- Measuring barrel of a hand-operated reagent dispenser. A piston stroke of 62.9 mm must move 1 ml, within 10 µl. Calibration shifts the top of the stroke by up to 0.75 mm either way; the bottom stays.
- The piston is quartz glass, ground to this barrel with 5 µm of gap a side. The liquid film is the only seal.
- Heights count from the socket's floor in a PFA block. The socket is Ø8.92 and 6.5 mm deep; a Ø4.8 well opens in its floor, where the barrel must seal.
- At the bottom of the stroke the piston's tip is 2 mm below the floor. Its fitted land is 45 mm long from the tip, and the land's upper end should stay in the bore throughout.
- A pad, Ø9 with a Ø5.2 hole, presses on the upper end with an estimated 145 N.
- Pressure inside reaches 1.9 MPa.
- Concentrated acids, alkalis and solvents, no hydrofluoric acid; 121 °C autoclave.
- 20,000 a year.

The stroke and the dose fix the bore: 1000 mm³ over 62.9 mm is 15.9 mm², or Ø4.5. An error of 10 µl is 1 % of volume, so the diameter may be out by only about 0.02 mm. Precision-bore borosilicate tube, shrunk on a mandrel and gauged, gives that, and each piston is then ground to its own barrel. Strong alkali etches the glass slowly, which I accept.

The outside is ground to Ø9, a 0.08 mm press in the socket. At the foot it tapers to Ø8 over 1.2 mm, which leads it in. The flat foot is the seal. Between Ø8 and the Ø4.8 well, 145 N gives 145/32 = 4.5 MPa, well above the liquid's 1.9.

At nominal full lift the piston's land ends 62.9 + 45 − 2 = 105.9 mm up. Calibrated to the longest stroke, it ends 0.75 mm higher, at 106.65 mm. In a barrel of 107 mm, a 0.6 mm chamfer at the mouth would start at 106.4 mm and let the land's end 0.25 mm out of the bore. The chamfer is therefore only 0.2 mm, at 45°: the bore runs to 106.8 mm, 0.15 mm above the land's highest point. The piston's own tapered tip leads it in. With 2.25 mm of wall, 1.9 MPa causes only about 3 MPa of hoop stress.

CAD program (build123d, mm):

```python
"""Cylinder."""

from build123d import *

BORE = 4.5
CYLINDER_D = 9
CYLINDER_L = 107
CYLINDER_LAND = 8


def turned(*corners, rounds=()):
    """A solid round z from (radius, z) corners; rounds: (corner's index, radius)."""
    with BuildPart() as body:
        with BuildSketch(Plane.XZ) as outline:
            Polygon(*corners, align=None)
            for index, radius in rounds:
                fillet(outline.vertices().sort_by_distance(corners[index])[0], radius)
        revolve(axis=Axis.Z)
    return body.part


r, bore = CYLINDER_D / 2, BORE / 2
with BuildPart() as cylinder:
    # the mouth's chamfer is short, because the piston's land rises to 106.65
    add(turned((bore, 0), (CYLINDER_LAND / 2, 0), (r, 1.2), (r, CYLINDER_L), (bore + 0.2, CYLINDER_L), (bore, CYLINDER_L - 0.2)))

result = cylinder.part
```
